The shaft joins the bell of a drone's outrunner motor to its two bearings and holds the rotor down against 242 N of lift at up to 2100 rpm; the drive torque stays in the bell. Measured upward from the underside of the lower bearing, the bearings (15 mm bore, 9 mm wide) lie at 0 to 9 and 37 to 46 mm with a loose spacer between their inner rings, the bell's 15 mm bore runs from 46 to 61 mm, and above it there is room for 14 mm of height and 35 mm of diameter before the blades and their clamp. A 20 mm washer under the lower bearing closes the stack, the motor must come apart for new bearings, and 80,000 shafts a year work in damp, dusty air.

The lift tries to pull the bell off upward, so I don't leave it to a press fit. The shaft has a head, 21 mm across and 3 mm high, that lies on top of the bell. An M8 thread in the lower end takes a screw that pulls the washer up and clamps bearings, spacer and bell into one stack. The shaft ends 0.5 mm short of the washer, so the clamping force can't miss the rings.

The shank has two diameters. It is 14.99 mm through the bearings, which slide on, and 15.04 mm in the bell, which is a press fit and keeps the rotor centred. A short taper leads from one to the other.

Round the M8 thread the steel section is 126 mm², so 242 N adds only 2 MPa. Wear and straightness matter more: 42CrMo4 is turned, hardened to 34 HRC and ground, then nickel-plated against rust. The nickel is 0.01 mm thick and adds 0.02 mm to each diameter, so the shank is ground to 14.97 and 15.02 mm.

The shank has a groove right under the head, 2 mm wide and 0.5 mm deep. In a plain corner the grinding wheel leaves a radius of some 0.3 mm, and the bell's bore has a sharp edge, so the head would ride on the radius, up to 0.3 mm off the bell, instead of lying flat. The groove is turned before grinding, with a tool of 0.4 mm corner radius. In a groove only 0.2 mm deep that radius would still reach 0.2 mm beyond the shank's surface; at 0.5 mm it ends 0.1 mm inside it. The press fit keeps 11.5 mm of its length, and the groove leaves 155 mm² of steel, more than there is round the thread.

CAD program (CadQuery, mm):

```python
"""Motor shaft. Slides through the bearings and is 0.04 tight in the bell; its head takes the lift.
The underside of the lower bearing lies at z = 27."""

import cadquery as cq

MOUNT_TOP = 27
BEARING_W = 9
BEARING_GAP = 28
BELL_TOP = 88
SHAFT_END, SHAFT_HEAD_D, SHAFT_HEAD = 27.5, 21, 3
PITCH = {3: 0.5, 4: 0.7, 5: 0.8, 6: 1, 8: 1.25}


def tapped(d, depth):
    """A tapped hole that runs up the z axis from the origin: thread, core and drill point."""
    core, end = (d - PITCH[d]) / 2, depth + 2 * PITCH[d]
    return (
        cq.Workplane("XZ")
        .polyline([(0, -1), (d / 2, -1), (d / 2, depth), (core, depth), (core, end), (0, end + 0.6 * core)])
        .close()
        .revolve(360, (0, 0, 0), (0, 1, 0))
    )


UPPER_BEARING_Z = MOUNT_TOP + BEARING_W + BEARING_GAP
BELL_NOSE = UPPER_BEARING_Z + BEARING_W
SHAFT_THREAD = 18
RELIEF_W, RELIEF_DEPTH = 2, 0.5  # groove under the head, turned with a corner radius of 0.4 at most, so that the head lies flat on the bell
SHAFT_PROFILE = [(7, SHAFT_END), (7.495, SHAFT_END + 0.8), (7.495, BELL_NOSE + 0.5), (7.52, BELL_NOSE + 1.5),
                 (7.52, BELL_TOP - RELIEF_W), (7.52 - RELIEF_DEPTH, BELL_TOP - RELIEF_W), (7.52 - RELIEF_DEPTH, BELL_TOP), (SHAFT_HEAD_D / 2, BELL_TOP),
                 (SHAFT_HEAD_D / 2, BELL_TOP + SHAFT_HEAD)]

shaft = (
    cq.Workplane("XZ")
    .polyline([(0, SHAFT_END), *SHAFT_PROFILE, (0, BELL_TOP + SHAFT_HEAD)])
    .close()
    .revolve(360, (0, 0, 0), (0, 1, 0))
    .cut(tapped(8, SHAFT_THREAD).translate((0, 0, SHAFT_END)))
)

result = shaft
```
